This is the hinge-side upright of a shower door leaf, 1,629 mm high, and all positions count from its pivot axis, which lies 13 mm from the door post. The glass stands 16 mm behind the axis in a pocket 20 mm wide and 14 mm deep; two rails 24 mm thick butt against the stile 34 mm from the axis, with screw ports 15 and 28.5 mm from its ends and 4 mm behind the glass's middle. At each end it must hold a pin with 30 mm of 11.9 mm shank and an M10 tip, against 1.4 kN acting 44 mm outside; at 115° it lands with 3 kN on a post edge 26 mm out along the leaf and 1.5 mm behind the axis, square to the leaf, and when shut it must press a soft seal lip whose tip stands 52 mm behind the axis and 29 mm along the leaf. It is wet daily; 10,000 a year.

The pins' 63 Nm and the rails' pull ask for a stiff closed box, and stop, seal face and pin socket can all run its full height. So I extrude it in aluminium 6063-T6 with 2 mm walls, then saw, drill, tap and anodise it.

The socket is a round tube of 18 mm on the axis, which leaves 4 mm to the post. Each end is bored to 12 mm for 30 mm, so the shank takes the bending, and tapped M10 behind a cone on which the pin seats.

The back is 4 mm thick under the countersunk heads of four rail screws. Flat seats at the mouth let square-cut rails bear fully.

A flat bead, 10 mm wide and 2.5 mm high, meets the post's edge at 115°. On the shower side a fin reaches 53 mm behind the axis, which presses the seal's lip by 1 mm.

CAD program (CadQuery, mm):

```python
"""Pivot stile.

x runs along the leaf from the pivot axis, y toward the shower from the glass's middle, and z up from mid-height.
The pivot axis therefore stands at x = 0, y = -16.
"""

import math

import cadquery as cq

HEIGHT = 1830
LEAF_WALL = 2
STILE_BACK = 4
LEAF_HALF = LEAF_WALL / 2
CORNER_R = 0.4
DOOR_HEAD_D = 9.3
DOOR_CLEAR_D = 5.3
PORT_OFF = 3.5
GLASS_BITE = 10
GASKET_FLOOR = 2
EDGE_GAP = 2
GASKET_BACK = EDGE_GAP + GASKET_FLOOR
GASKET_DEPTH = GLASS_BITE + GASKET_BACK
SILL_TOP = 69
SOCKET_D, SOCKET_L, SOCKET_CORE_D, TAP_L, DRILL_POINT = 12, 30, 8.5, 24, 118  # drilled and tapped in the extruded core
THREAD_D = 10
WASHER, END_PLAY = (13, 24, 2.5), 1
FLANGE_H = 2.5
BUSH_LONG = 40
BUSH_SHORT = 12
LEAF_T = 24
LEAF_OFF = 16
LEAF_BOTTOM = SILL_TOP + FLANGE_H + BUSH_LONG + WASHER[2]
LEAF_H = HEIGHT - LEAF_BOTTOM - (SILL_TOP + FLANGE_H + BUSH_SHORT + WASHER[2] + END_PLAY)
HEEL = 9
PIVOT_STILE_W = 34
RAIL_H = 47
STOP_W, STOP_H = 10, 2.5  # flat bead along the pivot stile, which lands on the post's lip
POCKET_FLOOR = GASKET_DEPTH + LEAF_HALF  # from the mouth of rails and stiles: the gasket stands on it all round, and its grip on the pane keeps the leaf square
DOOR_PORT_V, DOOR_PORTS = 4, (15, RAIL_H - POCKET_FLOOR - PORT_OFF)  # toward the inner face, which pulls at the open stop
FIN_OUT = 36
FIN_L = 20

DOOR_SCREW_Z = [end * (LEAF_H / 2 - z) for end in (-1, 1) for z in DOOR_PORTS]
PIVOT_BOX = HEEL + PIVOT_STILE_W - GASKET_DEPTH


def heel_x(y):
    """Half the width of the round heel at height y of the section."""
    return math.sqrt(HEEL**2 - (y + LEAF_OFF) ** 2)


mouth, back = PIVOT_STILE_W - LEAF_HALF, STILE_BACK / 2 - HEEL
outer, inner = LEAF_T / 2, LEAF_T / 2 - LEAF_WALL
fin_x = PIVOT_STILE_W - LEAF_WALL
fin_tip = mouth - FIN_L
stop_x, stop_y = PIVOT_STILE_W - STOP_W, -outer - STOP_H
floor_front = PIVOT_STILE_W - GASKET_DEPTH
floor_back = floor_front - LEAF_WALL
box_x = STILE_BACK - HEEL
box_y = math.sqrt(HEEL**2 - box_x**2) - LEAF_OFF

stile = (
    cq.Workplane("XY", origin=(0, 0, -LEAF_H / 2))
    # Outline, with the fin, the heel, the stop bead and the glass pocket
    .moveTo(PIVOT_STILE_W, inner)
    .lineTo(PIVOT_STILE_W, FIN_OUT)
    .tangentArcPoint((mouth, FIN_OUT + LEAF_HALF), relative=False)
    .lineTo(fin_tip, FIN_OUT + LEAF_HALF)
    .tangentArcPoint((fin_tip, FIN_OUT - LEAF_HALF), relative=False)
    .lineTo(fin_x, FIN_OUT - LEAF_HALF)
    .lineTo(fin_x, outer)
    .lineTo(back, outer)
    .tangentArcPoint((-HEEL, outer - STILE_BACK / 2), relative=False)
    .lineTo(-HEEL, -LEAF_OFF)
    .threePointArc((0, -LEAF_OFF - HEEL), (heel_x(-outer), -outer))
    .lineTo(stop_x, -outer)
    .lineTo(stop_x, stop_y + LEAF_HALF)
    .tangentArcPoint((stop_x + LEAF_HALF, stop_y), relative=False)
    .lineTo(mouth, stop_y)
    .tangentArcPoint((PIVOT_STILE_W, stop_y + LEAF_HALF), relative=False)
    .lineTo(PIVOT_STILE_W, -inner)
    .lineTo(floor_front, -inner)
    .lineTo(floor_front, inner)
    .close()
    # Hollow between the back and the pocket's floor
    .moveTo(box_x, box_y)
    .lineTo(box_x, inner)
    .lineTo(floor_back, inner)
    .lineTo(floor_back, -inner)
    .lineTo(heel_x(-inner), -inner)
    .threePointArc((0, HEEL - LEAF_OFF), (box_x, box_y))
    .close()
    # Closed socket for the pins
    .moveTo(0, -LEAF_OFF)
    .circle(SOCKET_CORE_D / 2)
    .extrude(LEAF_H)
)

# The profile has its sharp corners rounded, as its die needs
SHARP = [
    (PIVOT_STILE_W, inner),
    (PIVOT_STILE_W, -inner),
    (fin_x, FIN_OUT - LEAF_HALF),
    (fin_x, outer),
    (heel_x(-outer), -outer),
    (stop_x, -outer),
    (floor_front, -inner),
    (floor_front, inner),
    (box_x, box_y),
    (box_x, inner),
    (floor_back, inner),
    (floor_back, -inner),
    (heel_x(-inner), -inner),
]


def sharp(edge):
    at = edge.Center()
    return any(math.hypot(at.x - x, at.y - y) < 1e-3 for x, y in SHARP)


stile = stile.edges("|Z").filter(sharp).fillet(CORNER_R)

# Drills the stile's back and floor for the rails' screws
screw_plane = cq.Plane(origin=(-HEEL, DOOR_PORT_V, 0), xDir=(0, 0, 1), normal=(-1, 0, 0))
stile = (
    stile.copyWorkplane(cq.Workplane(screw_plane))
    .pushPoints([(z, 0) for z in DOOR_SCREW_Z])
    .cskHole(DOOR_CLEAR_D, DOOR_HEAD_D, 90, depth=PIVOT_BOX)
)

# Pin socket and its thread, at both ends
point_h = (SOCKET_D - THREAD_D) / 2 / math.tan(math.radians(DRILL_POINT / 2))
socket = (
    cq.Workplane("XZ", origin=(0, -LEAF_OFF, LEAF_H / 2))
    .polyline(
        [
            (0, 0),
            (SOCKET_D / 2, 0),
            (SOCKET_D / 2, -SOCKET_L),
            (THREAD_D / 2, -SOCKET_L - point_h),
            (THREAD_D / 2, -SOCKET_L - TAP_L),
            (0, -SOCKET_L - TAP_L),
        ]
    )
    .close()
    .revolve(360, (0, 0, 0), (0, 1, 0))
)
stile = stile.cut(socket).cut(socket.mirror("XY"))

result = stile
```
